- Carries torque from a belt pulley inside a robot's hull to the track sprocket outside: 6.4 N m steady, 15 N m peak, at 150 rpm.
- Datum: the side plate's outer face; outward is positive.
- Pulley: bore 14 mm, 26 mm long, at −49 to −23 mm, with a 5 mm keyway. Its M4 set screw, at −44 mm and a quarter turn from the key, presses on the shaft and keeps it from sliding off. The belt pulls up to 536 N at −31 mm.
- Bearings: two with a 15 mm bore, 9 mm wide, at −12.05 to −3.05 mm and at 10 to 19 mm. They also locate the shaft endwise.
- A rubber lip seal for a 15 mm shaft runs between 20.5 and 27.5 mm.
- Sprocket hub: bore 15 mm, 26 mm long, from 30.1 mm outward, with a 5 mm keyway. It must come off from outside. The track pulls up to 268 N at 43 mm.
- The outer end lives in mud and water.
- 40 a year.

Water at the outer end and a rubber lip on the surface call for stainless steel; 303 because it turns well. But a lip's track should have at least 45 HRC, and 303 is far softer and can't be hardened by heat: on bare 303, grit under the lip wears a groove, and the seal leaks. So the lip runs on 0.05 mm of hard chrome, which has over 60 HRC, from 20 to 28 mm. There the shaft is turned to 14.91 mm, plated, and ground flush with the journal, so that the outer bearing still passes. The chrome stops 1 mm short of the circlip groove, at whose edge it would chip. The journals are ground to 15.01 mm for the bearings.

A 19 mm collar, 13.05 mm long, separates the two bearings and locates the shaft. Apart from a circlip groove, the diameters only fall from there, so bearings, hub and pulley slide on from their own ends. The pulley seat is 13.98 mm, and its shoulder stops the pulley. Outside, a circlip groove sets the hub's inner stop, and an M6 thread in the end takes a screw and washer. The shaft ends 0.15 mm beyond the hub, so the washer seats on the shaft and the screw doesn't load the circlip.

Both key seats are 20 mm long and 3 mm deep. The pulley's is the weak section: counted as an 11 mm round, 15 N m gives 57 MPa of shear. Bending at the inner bearing is 536 × 23.5 = 12.6 N m, or 38 MPa. Both are well inside what 303 bears.

The model, in CadQuery:

```python
"""Drive shaft."""

import cadquery as cq

BEARINGS = {"6901": (12, 24, 6), "6001": (12, 28, 8), "6002": (15, 32, 9)}
END_FLOAT = 0.15
LEAD_IN = 0.5
HUB_OUT = 30.1
HUB_LENGTH = 26
HOUSING_SHOULDER = 19
BORE_CLIP_OUT = -13.5
BORE_CLIP_GROOVE = 1.3
SHAFT_CLIP_D, SHAFT_CLIP_GROOVE = 14.3, 1.1  # DIN 471, 15
SHAFT_D = 15
JOURNAL_D = 15.01  # k5, ground; under the seal, from 20 to 28, the outer 0.05 is hard chrome
COLLAR_D = 19
SHAFT_IN = -49  # the belt passes between pulley and hull
SHAFT_OUT = HUB_OUT + HUB_LENGTH + END_FLOAT  # the end washer seats on the shaft, and its screw does not load the circlip
COLLAR_IN = BORE_CLIP_OUT + BORE_CLIP_GROOVE + BEARINGS["6002"][2] + END_FLOAT
COLLAR_OUT = HOUSING_SHOULDER - BEARINGS["6002"][2]
SLIP = 0.02
KEY_WIDTH = 5  # DIN 6885 A
KEY_LENGTH = 20  # DIN 6885 A
KEY_SEAT = 3  # DIN 6885 A
PULLEY_BORE = 14
PULLEY_LENGTH = 26


def turned(profile):
    """A round solid about z from its half section: (diameter, z) corners."""
    return (
        cq.Workplane("XZ")
        .polyline([(d / 2, z) for d, z in profile])
        .close()
        .revolve(360, (0, 0, 0), (0, 1, 0))
    )


PULLEY_SHOULDER = SHAFT_IN + PULLEY_LENGTH
SHAFT_CLIP_OUT = HUB_OUT - SHAFT_CLIP_GROOVE
SHAFT_INNER = [(PULLEY_BORE - SLIP - 2 * LEAD_IN, SHAFT_IN), (PULLEY_BORE - SLIP, SHAFT_IN + LEAD_IN), (PULLEY_BORE - SLIP, PULLEY_SHOULDER),
               (JOURNAL_D, PULLEY_SHOULDER), (JOURNAL_D, COLLAR_IN), (COLLAR_D, COLLAR_IN)]
SHAFT_OUTER = [(COLLAR_D, COLLAR_OUT), (JOURNAL_D, COLLAR_OUT), (JOURNAL_D, SHAFT_CLIP_OUT), (SHAFT_CLIP_D, SHAFT_CLIP_OUT),
               (SHAFT_CLIP_D, HUB_OUT), (SHAFT_D - SLIP, HUB_OUT), (SHAFT_D - SLIP, SHAFT_OUT - LEAD_IN), (SHAFT_D - SLIP - 2 * LEAD_IN, SHAFT_OUT)]
SHAFT_KEYS = [(SHAFT_IN + PULLEY_LENGTH / 2, PULLEY_BORE), (HUB_OUT + HUB_LENGTH / 2, SHAFT_D)]
END_THREAD = 15


def key_seat(z, d):
    return (
        cq.Workplane("YZ", origin=(d / 2 - KEY_SEAT, 0, z))
        .slot2D(KEY_LENGTH, KEY_WIDTH, 90)
        .extrude(KEY_WIDTH)
    )


def tapped(mouth, d, depth, pitch):
    """A blind thread, with its tap drill and the drill's point."""
    core, deep = d - pitch, depth + 3 * pitch
    return turned([(0, mouth), (d, mouth), (d, mouth - depth), (core, mouth - depth),
                   (core, mouth - deep), (0, mouth - deep - 0.3 * core)])


shaft = turned([(0, SHAFT_IN), *SHAFT_INNER, *SHAFT_OUTER, (0, SHAFT_OUT)])
for z, d in SHAFT_KEYS:
    shaft = shaft.cut(key_seat(z, d))
shaft = shaft.cut(tapped(SHAFT_OUT, 6, END_THREAD, 1))

result = shaft
```
